- Closes the top of a submersible servo and hangs it from a tray. Datum: middle of the lower face, z up.
- Tray face at z 6: opening 66 × 35, four 6 mm holes on 76 × 21. It takes 14.41 N m.
- Body below: 64 × 33, M3 threads at (±28.5, ±13), octagonal spigot 60.8 × 29.8 × 1.2 with corners cut 9.2; the seal strip round it sinks in 0.6.
- Dowels, 2.5 mm, at (−4.4, ±11.4), up to z 13.6.
- Output shaft, x −16.5: gear of radius 13.6 up to z 14.1; bearing 10 × 26 × 12 from z 14.7, 2,850 N; lip seal 8 × 15 × 3 above; horn from z 33.
- Post, 6 mm, x 3.5, up to z 20.9, about 900 N; wheel of radius 10.9 round it up to z 4.5.
- Bearing 4 × 11 × 4, x 17.3, from z 14.7, 260 N.
- An M3 plug shuts a leak-test port.
- Quantity: 500 a year. Keep it light.

The bearing seats set the gear centres, so seats, post hole and dowel holes are finished together in the last set-up. That suits milling from 6061-T6 billet, black anodised afterwards with the bearing seats, post hole and dowel holes plugged: the film would narrow them by about 0.01 mm, which is all the play the post has.

The gear's pocket has a radius of 14 mm and leaves 2.5 mm of wall at the broad sides and 1.5 mm at the near end. The large bearing's 25.99 mm seat leaves 3.5 mm at the broad sides. A relief behind each seat keeps its floor off the turning inner ring. The seal sits above, under the rim of a 25 mm boss.

The tray's ears are 4 mm thick. A 2 mm rib on each rises 10 mm up the case and stiffens it against the load on the output bearing. Corner recesses down to z 20 take the screw heads inside the outline.

The dowel holes are 2.52 mm, a sliding fit, with 1.35 mm of wall toward the wheel's pocket. Two slots of 22 × 7 mm beside the small bearing save weight and leave a 2 mm roof.

The part in build123d (millimetres):

```python
"""Gear cover. Origin in the middle of its seam face."""

import math
from typing import NamedTuple
from build123d import *

CASE_L, CASE_W, CASE_H, CASE_R = 64, 33, 95, 3
TOP_SEAM = 67
END_CHAMFER, LEAD_IN = 2, 0.3
SCREW_X = 28.5
SCREW_Y = 13
CASE_HOLE = 3.2
TOP_NOTCH, TOP_SEAT = 6.5, 87  # corner recess for a screw head, and its floor
EAR_SPAN, EAR_Z, EAR_T, EAR_R, EAR_CHAMFER = 88, 73, 4, 4, 0.3
MOUNT_X, MOUNT_Y, MOUNT_D = 76, 21, 6
RIB_T, RIB_H, RIB_BLEND = 2, 10, 3
OUTPUT_X = -16.5
BOSS_D, BOSS_TOP, BOSS_CHAMFER, BOSS_HOLE = 25, 99.7, 1.5, 8.4
PORT, PORT_THREAD = (25, 0), 3  # for the leak test; a flush plug shuts it
PORT_TAP_DEPTH = 5
PORT_DRILL_DEPTH = 6
PORT_PASSAGE = 1.5
SPIGOT_L, SPIGOT_W, SPIGOT_CUT, SPIGOT_R, SPIGOT_H = 60.8, 29.8, 9.2, 5, 1.2
SPIGOT_PLAY = 0.1
REBATE_W, REBATE_H = 1.8, 0.6


class Gear(NamedTuple):
    """Involute spur teeth; shift in modules, backlash in mm off the tooth."""
    module: float
    teeth: int
    shift: float
    backlash: float

    @property
    def pitch_r(self):
        return self.module * self.teeth / 2

    @property
    def tip_r(self):
        return self.pitch_r + self.module * (1 + self.shift)

    @property
    def root_r(self):
        return self.pitch_r - self.module * (1.25 - self.shift)


def stage(module, pinion, wheel, shift, backlash):
    return Gear(module, pinion, shift, backlash), Gear(module, wheel, -shift, backlash)


PINION_1, WHEEL_2 = stage(0.4, 12, 57, 0.45, 0.02)
PINION_2, WHEEL_3 = stage(0.6, 11, 35, 0.4, 0.012)
PINION_3, OUTPUT_GEAR = stage(0.8, 17, 33, 0.5, 0.012)
MIDDLE_X = OUTPUT_X + OUTPUT_GEAR.pitch_r + PINION_3.pitch_r
SECOND_X = MIDDLE_X + WHEEL_3.pitch_r + PINION_2.pitch_r
B3000, B6900, B605, B694, B684 = (10, 26, 12), (10, 22, 6), (5, 14, 5), (4, 11, 4), (4, 9, 2.5)  # the 684 is the open kind, ISO 618/4
SEAL = (8, 15, 3)
SHOULDER = {B3000: 22.5, B6900: 19, B605: 12, B694: 9.3, B684: 7.5}  # the relief that keeps a seat's floor off the inner ring
RELIEF = 0.3
SEAT_PRESS = 0.01
COVER_LEAD_IN = 0.5
CEILING = 81.7
SEAL_Z = 95.8
GEAR_ROOM = 0.4  # round the teeth
WINGS, WING_L, WING_W, WING_TOP = [(10.6, -10.9), (10.6, 10.9)], 22, 7, 93  # pockets that lighten the cover
BRIDGE_FROM = -6.7
BRIDGE_W = 27.4
BRIDGE_R = 2.3
POST_FREE = 6.01
POST_HOLE_DEPTH = 6.5
DOWELS = [(BRIDGE_FROM + BRIDGE_R, s * (BRIDGE_W / 2 - BRIDGE_R)) for s in (-1, 1)]
DOWEL_D = 2.5
DOWEL_FREE = DOWEL_D + 0.02
DOWEL_HOLE_DEPTH = 13.3
COVER_SEATS = [(x, bearing, CEILING + bearing[2]) for x, bearing in ((OUTPUT_X, B3000), (SECOND_X, B694))]
CORNERS = [(sx * SCREW_X, sy * SCREW_Y) for sx in (-1, 1) for sy in (-1, 1)]
MOUNT_HOLES = [(sx * MOUNT_X / 2, sy * MOUNT_Y / 2) for sx in (-1, 1) for sy in (-1, 1)]
GEAR_POCKETS = [(OUTPUT_X, OUTPUT_GEAR.tip_r + GEAR_ROOM), (MIDDLE_X, WHEEL_3.tip_r + GEAR_ROOM), (SECOND_X, WHEEL_2.tip_r + GEAR_ROOM)]
TAP_DRILL = {2: 1.6, 2.5: 2.05, 3: 2.5}
ON_BASE = (Align.CENTER, Align.CENTER, Align.MIN)


def case_outline():
    with BuildSketch() as outline:
        RectangleRounded(CASE_L, CASE_W, CASE_R)
    return outline.sketch


def ear_outline():
    with BuildSketch() as outline:
        RectangleRounded(EAR_SPAN, CASE_W, EAR_R)
    return outline.sketch


def octagon(grow, rounded=True):
    """The spigot's outline, grown all round."""
    a, b, cut = SPIGOT_L / 2 + grow, SPIGOT_W / 2 + grow, SPIGOT_CUT + grow * (2 - math.sqrt(2))
    half = [(a, cut - b), (a, b - cut), (a - cut, b), (cut - a, b)]
    with BuildSketch() as outline:
        Polygon(*half, *[(-x, -y) for x, y in half], align=None)
        if rounded:
            fillet(outline.vertices(), SPIGOT_R + grow)
    return outline.sketch


def notches(size):
    """The four corner recesses, each round about its screw."""
    with BuildSketch() as outline:
        with GridLocations(CASE_L, CASE_W, 2, 2):
            RectangleRounded(2 * size, 2 * size, size - (CASE_L / 2 - SCREW_X))
    return outline.sketch


def rib_plan():
    """The case with both ribs and their blends, seen along the shaft."""
    with BuildSketch() as outline:
        RectangleRounded(CASE_L, CASE_W, CASE_R)
        Rectangle(EAR_SPAN, RIB_T)
        roots = [v for v in outline.vertices() if abs(v.X) < EAR_SPAN / 2 - 1 and abs(v.Y) < RIB_T]
        fillet(roots, RIB_BLEND)
    return outline.sketch


def round_pockets(circles):
    """Round pockets in a row, with the cusps between them blunted."""
    with BuildSketch() as outline:
        for x, r in circles:
            with Locations((x, 0)):
                Circle(r)
        fillet([v for v in outline.vertices() if abs(v.Y) > 1], 1)
    return outline.sketch


def wing_outline():
    with BuildSketch() as outline:
        with Locations(*WINGS):
            SlotOverall(WING_L, WING_W)
    return outline.sketch


def seat_d(bearing):
    return bearing[1] - SEAT_PRESS


def half_section(points):
    """A turned outline from (diameter, z) points; a third number rounds that corner."""
    with BuildSketch(Plane.XZ) as section:
        Polygon(*[(d / 2, z) for d, z, *_ in points], align=None)
        for d, z, radius in (p for p in points if len(p) == 3):
            fillet(section.vertices().sort_by_distance((d / 2, z, 0))[0], radius)
    return section.sketch


def pad(outline, z0, z1, mode=Mode.ADD):
    extrude(outline.moved(Pos(0, 0, z0)), amount=z1 - z0, dir=(0, 0, 1), mode=mode)


def pocket(outline, z0, z1):
    pad(outline, z0, z1, Mode.SUBTRACT)


def bore(places, d, mouth, floor, lead_in=0.0, point=False):
    """Round holes from mouth to floor, with a lead-in, and flat or with a drill's 118 degree point."""
    way = math.copysign(1, floor - mouth)
    rim = [(d + 2 * lead_in, mouth), (d, mouth + way * lead_in)] if lead_in else [(d, mouth)]
    tip = floor + way * point * d / 2 / math.tan(math.radians(59))
    cutter = revolve(half_section([(0, mouth), *rim, (d, floor), (0, tip)]), Axis.Z, mode=Mode.PRIVATE)
    with Locations(*places):
        add(cutter, mode=Mode.SUBTRACT)


def tapped(places, thread, mouth, tap_end, drill_end):
    bore(places, TAP_DRILL[thread], mouth, drill_end, point=True)
    bore(places, thread, mouth, tap_end)


def bearing_seat(x, bearing, mouth, floor, lead_in=LEAD_IN):
    bore([(x, 0)], seat_d(bearing), mouth, floor, lead_in)
    bore([(x, 0)], SHOULDER[bearing], floor, floor + math.copysign(RELIEF, floor - mouth))


z = lambda height: height - TOP_SEAM
ear_top, rib_foot = z(EAR_Z + EAR_T), EAR_SPAN / 2 - EAR_CHAMFER
with BuildPart() as cover:
    pad(case_outline(), 0, z(CASE_H))
    chamfer(cover.edges().group_by(Axis.Z)[-1], END_CHAMFER)
    with BuildPart() as ears:
        pad(ear_outline(), z(EAR_Z), ear_top)
        chamfer(ears.edges().filter_by(Plane.XY), EAR_CHAMFER)
    with BuildPart() as ribs:
        pad(rib_plan(), ear_top, ear_top + RIB_H)
        with BuildSketch(Plane.XZ):
            Polygon((-rib_foot, ear_top), (rib_foot, ear_top), (CASE_L / 2, ear_top + RIB_H), (-CASE_L / 2, ear_top + RIB_H), align=None)
        extrude(amount=CASE_W, both=True, mode=Mode.INTERSECT)
    pocket(notches(TOP_NOTCH), z(TOP_SEAT), z(CASE_H))
    with Locations((OUTPUT_X, 0, z(CASE_H))):
        Cylinder(BOSS_D / 2, BOSS_TOP - CASE_H, align=ON_BASE)
    chamfer(cover.edges().group_by(Axis.Z)[-1], BOSS_CHAMFER)
    bore(MOUNT_HOLES, MOUNT_D, z(EAR_Z), ear_top, LEAD_IN)
    bore(MOUNT_HOLES, MOUNT_D, ear_top, z(EAR_Z), LEAD_IN)
    bore(CORNERS, CASE_HOLE, 0, z(TOP_SEAT))
    tapped([PORT], PORT_THREAD, z(CASE_H), z(CASE_H) - PORT_TAP_DEPTH, z(CASE_H) - PORT_DRILL_DEPTH)
    pocket(octagon(REBATE_W, rounded=False), 0, REBATE_H)
    # The gear chamber with its bearing and seal seats
    step = SPIGOT_H + SPIGOT_PLAY
    pocket(octagon(SPIGOT_PLAY), 0, step)
    pocket(round_pockets(GEAR_POCKETS), 0, z(CEILING))
    pocket(wing_outline(), 0, z(WING_TOP))
    for x, bearing, floor in COVER_SEATS:
        bearing_seat(x, bearing, z(CEILING), z(floor), COVER_LEAD_IN)
    bore([(OUTPUT_X, 0)], SEAL[1], z(CEILING) + B3000[2] + RELIEF, z(SEAL_Z) + SEAL[2], LEAD_IN)
    bore([(OUTPUT_X, 0)], BOSS_HOLE, z(SEAL_Z), z(BOSS_TOP))
    bore([(MIDDLE_X, 0)], POST_FREE, z(CEILING), z(CEILING) + POST_HOLE_DEPTH, LEAD_IN)
    bore(DOWELS, DOWEL_FREE, step, step + DOWEL_HOLE_DEPTH, LEAD_IN, point=True)
    bore([PORT], PORT_PASSAGE, z(CEILING), z(CASE_H))

result = cover.part
```
